The hub joins a combat robot's blade and belt pulley and turns with them at 17,000 rpm on a fixed 10 mm race. A hit loads it with 3 kN at the blade.

Zero is the blade's middle plane, plus towards the pulley. The blade is 12 mm thick and the pulley's bore runs from +6 to +21; both bores are 20 mm. Two drawn-cup needle bearings, 14 mm outside and 12 mm long, carry the hub. Washers limit it at -23 and +23, with 0.4 mm of float wanted.

Four M3 x 45 screws on a 32 mm circle, at 30, 90, 210 and 270 degrees, have their heads seated at +20.5. Their lock nuts, 4 mm high, go on the hub's side, where a fixed plate stands at -27. The bearings need fresh oil before each match without dismantling. The hub must balance by itself. Yearly need: two.

Round seats that must share one axis call for turning; 7075-T6 bar keeps the hub light and strong.

It is 45.6 mm long, which leaves the 0.4 mm float. A 19.97 mm sleeve centres blade and pulley. Each end has a 13.97 mm seat for a pressed needle cup, 12.3 mm deep to a shoulder, with 3 mm of wall in the sleeve. The bearings share 3 kN at about 1.5 kN each.

The flange behind the blade is 13 mm thick. Its nuts then sit from -19 to -23, fully on the screws, whose tips stay 2.5 mm from the fixed plate. Only four ears of R3.8 reach out to the screws. They stand in opposite pairs, so the shape balances, and the metal between the ears of each pair is cut away.

Between the bearings a 12.5 mm bore holds oil. It is filled through a 1 mm way in the flange's side, and an M2.5 dog-point screw closes it on a drilled cone.

The model, in build123d:

```python
"""Spinner hub. A needle cup is pressed to a shoulder in each end; blade and pulley sit on its sleeve. z = 0 is the blade's middle."""

import math
from build123d import *

M3_CLEAR = 3.4
EDGE_BREAK = 0.4
BLADE_T = 12
BLADE_BORE = 20
HUB_PCD = 32
HUB_ANGLES = (30, 90, 210, 270)
HUB_FLANGE_T, HUB_EAR_R, HUB_VALLEY_R, HUB_NOSE_R = 13, 3.8, 12, 13
HUB_BOSS_D, HUB_BOSS_L = 22, 4
HUB_SLEEVE_D = BLADE_BORE - 0.03
NEEDLE_OD, NEEDLE_L, NEEDLE_SUNK = 14, 12, 0.3  # HK1012, 6.95 kN static and 20,800 rpm in oil
NEEDLE_SEAT = NEEDLE_OD - 0.03  # R6, as a drawn cup wants it in light alloy
OIL_ROOM_D = 12.5
OIL_PLUG = 2.5
OIL_ANGLE = 330
OIL_Z = -8.5
OIL_TAPPED, OIL_CORE_D, OIL_DRILLED, OIL_WAY_D = 4.3, 2.05, 5, 1  # the plug's dog seats on the drill's cone, round the oil way
DRILL_SLOPE = math.tan(math.radians(90 - 118 / 2))
END_FLOAT = 0.4
HUB_FRONT = -BLADE_T / 2 - HUB_FLANGE_T - HUB_BOSS_L
HUB_END = -HUB_FRONT - END_FLOAT
UP = (Align.CENTER, Align.CENTER, Align.MIN)
DOWN = (Align.CENTER, Align.CENTER, Align.MAX)


def polar(centre, r, angle):
    return centre[0] + r * math.cos(math.radians(angle)), centre[1] + r * math.sin(math.radians(angle))


FLIP = Rot(180, 0, 0)
HUB_HOLES = [polar((0, 0), HUB_PCD / 2, angle) for angle in HUB_ANGLES]
OIL_HOLE = Rot(0, 0, OIL_ANGLE) * Pos(HUB_NOSE_R, 0, OIL_Z) * Rot(0, 90, 0)  # its mouth, z pointing out of the hub


def hub_lobes():
    """Two pairs of ears, a hollow within each pair, and a round nose between the pairs."""
    lean, reach = math.degrees(math.acos((HUB_NOSE_R - HUB_EAR_R) / (HUB_PCD / 2))), HUB_EAR_R + HUB_VALLEY_R
    with BuildSketch(mode=Mode.PRIVATE) as lobes:
        with BuildLine():
            for first, second in (HUB_ANGLES[:2], HUB_ANGLES[2:]):
                ear, next_ear = [Vector(polar((0, 0), HUB_PCD / 2, angle)) for angle in (first, second)]
                middle = (ear + next_ear) / 2
                hollow = middle + middle.normalized() * math.sqrt(reach**2 - (middle - ear).length ** 2)
                end, resume = [e + (hollow - e) * (HUB_EAR_R / reach) for e in (ear, next_ear)]
                start, last = polar(tuple(ear), HUB_EAR_R, first - lean), polar(tuple(next_ear), HUB_EAR_R, second + lean)
                Line(polar((0, 0), HUB_NOSE_R, first - lean), start)
                ThreePointArc(start, polar(tuple(ear), HUB_EAR_R, first), end)
                ThreePointArc(end, hollow - middle.normalized() * HUB_VALLEY_R, resume)
                ThreePointArc(resume, polar(tuple(next_ear), HUB_EAR_R, second), last)
                nose = CenterArc((0, 0), HUB_NOSE_R, second + lean, 180 - (second - first) - 2 * lean)
                Line(last, nose @ 0)
        make_face()
    return lobes.sketch


with BuildPart() as hub:
    with Locations((0, 0, HUB_FRONT)):
        Cylinder(HUB_BOSS_D / 2, HUB_BOSS_L, align=UP)
        Cylinder(HUB_SLEEVE_D / 2, HUB_END - HUB_FRONT, align=UP)
    with BuildSketch(Plane.XY.offset(-BLADE_T / 2)):
        add(hub_lobes())
        with Locations(*HUB_HOLES):
            Circle(M3_CLEAR / 2, mode=Mode.SUBTRACT)
    extrude(amount=HUB_FLANGE_T, dir=(0, 0, -1))
    Hole(OIL_ROOM_D / 2)
    with Locations(Pos(0, 0, HUB_END), Pos(0, 0, HUB_FRONT) * FLIP):
        Cylinder(NEEDLE_SEAT / 2, NEEDLE_SUNK + NEEDLE_L, align=DOWN, mode=Mode.SUBTRACT)
    ends = hub.edges().group_by(Axis.Z)
    chamfer(ends[0] + ends[-1], EDGE_BREAK)
    with Locations(OIL_HOLE):
        Cylinder(OIL_PLUG / 2, OIL_TAPPED, align=DOWN, mode=Mode.SUBTRACT)
        Cylinder(OIL_CORE_D / 2, OIL_DRILLED, align=DOWN, mode=Mode.SUBTRACT)
        Cylinder(OIL_WAY_D / 2, HUB_NOSE_R, align=DOWN, mode=Mode.SUBTRACT)
    with Locations(OIL_HOLE * Pos(0, 0, -OIL_DRILLED)):
        Cone(OIL_WAY_D / 2, OIL_CORE_D / 2, (OIL_CORE_D - OIL_WAY_D) / 2 * DRILL_SLOPE, align=DOWN, mode=Mode.SUBTRACT)

result = hub.part
```
